- First reduction after the motor in a toy's gearbox, then drive to the next gear. Both steps are 3.5:1.
- Turns freely on a 1.5 mm steel pin at about 2,400 rpm.
- Positions along the pin, from the toy's middle: free space from 0.55 to 6.9 mm.
- Driven by an 8-tooth PA6 pinion, module 0.5, 20 degrees, shift +0.4, at 0.9 to 3.9 mm, on an axis 9 mm away.
- Drives a 28-tooth PA6 wheel, shift −0.4, at 3.9 to 6.3 mm, on an axis 9 mm away on the other side. That wheel's 1.5 mm pin runs on past this gear.
- Torque: 1.2 mN m running, 2.6 at most.
- Greased, in a closed case; 400,000 a year, used on both sides.

The loads are tiny: at most 2.6 mN m / 2 mm = 1.3 N on the small teeth. What counts is quiet running and wear at 2,400 rpm. Acetal suits that, because both mates are PA6 and unlike plastics wear each other less.

Module 0.5 on 9 mm centres gives 36 teeth in each pair, so the gear has a row of 28 and a row of 8. The 8-tooth row is shifted by +0.4, which thickens roots that would otherwise be badly undercut; the 28-tooth row takes −0.4 to keep the centres.

The large row is 2.2 mm wide and ends 0.8 mm before the next gear's wheel. The small row runs from 3.1 to 6.6 mm and covers that wheel with some to spare at both ends. About 0.65 mm of end play remains.

The bore is 1.62 mm and leaves 0.76 mm of wall under the small teeth. Both rows and the bore are moulded in one half of the tool, so they stay concentric.

The part in CadQuery (millimetres):

```python
"""First gear."""

import math
import cadquery as cq

MODULE = 0.5
BACKLASH = 0.14
PINION = (8, 0.4)
WHEEL = (28, -0.4)
PIN_D = 1.5
PIN_PLAY = 0.12
FIRST_X = (0.9, 3.1, 6.6)


def tooth_outline(teeth, shift, gap_first=False):
    """An involute gear of 20 degrees with a tooth, or a gap, on its x axis."""
    angle, pitch_r = math.radians(20), MODULE * teeth / 2
    base, root, tip = pitch_r * math.cos(angle), pitch_r + MODULE * (shift - 1.25), pitch_r + MODULE * (shift + (0.9 if shift > 0 else 0.95))
    involute = lambda a: math.tan(a) - a
    thick = MODULE * (math.pi / 2 + 2 * shift * math.tan(angle)) - BACKLASH * (0.3 if shift > 0 else 0.7)
    half = lambda r: thick / (2 * pitch_r) + involute(angle) - involute(math.acos(min(base / r, 1)))
    spot = lambda r, a: (r * math.cos(a), r * math.sin(a))
    radii = [root, *[base + (tip - base) * f for f in (0.02, 0.2, 0.45, 0.72, 1)]]
    step = 2 * math.pi / teeth
    outline = cq.Workplane("XY").moveTo(*spot(root, gap_first / 2 * step - half(root)))
    for k in range(teeth):
        middle = (k + gap_first / 2) * step
        rising = [spot(r, middle - half(r)) for r in radii]
        falling = [spot(r, middle + half(r)) for r in reversed(radii)]
        outline = (
            outline.spline(rising[1:], includeCurrent=True)
            .lineTo(*falling[0])
            .spline(falling[1:], includeCurrent=True)
            .threePointArc(spot(root, middle + step / 2), spot(root, middle + step - half(root)))
        )
    return outline.close()


def toothed(gear, low, high):
    return tooth_outline(*gear, gap_first=gear[1] < 0).extrude(high - low).translate((0, 0, low))


def compound_gear(inner, step, outer, lead=0.2):
    """A wheel and a pinion on one bore, with a lead-in at each end."""
    return (
        toothed(WHEEL, inner, step)
        .union(toothed(PINION, step, outer))
        .faces(">Z")
        .workplane(origin=(0, 0, outer))
        .hole(PIN_D + PIN_PLAY)
        .edges("%CIRCLE")
        .edges(cq.selectors.RadiusNthSelector(0))
        .chamfer(lead)
    )


result = compound_gear(*FIRST_X)
```
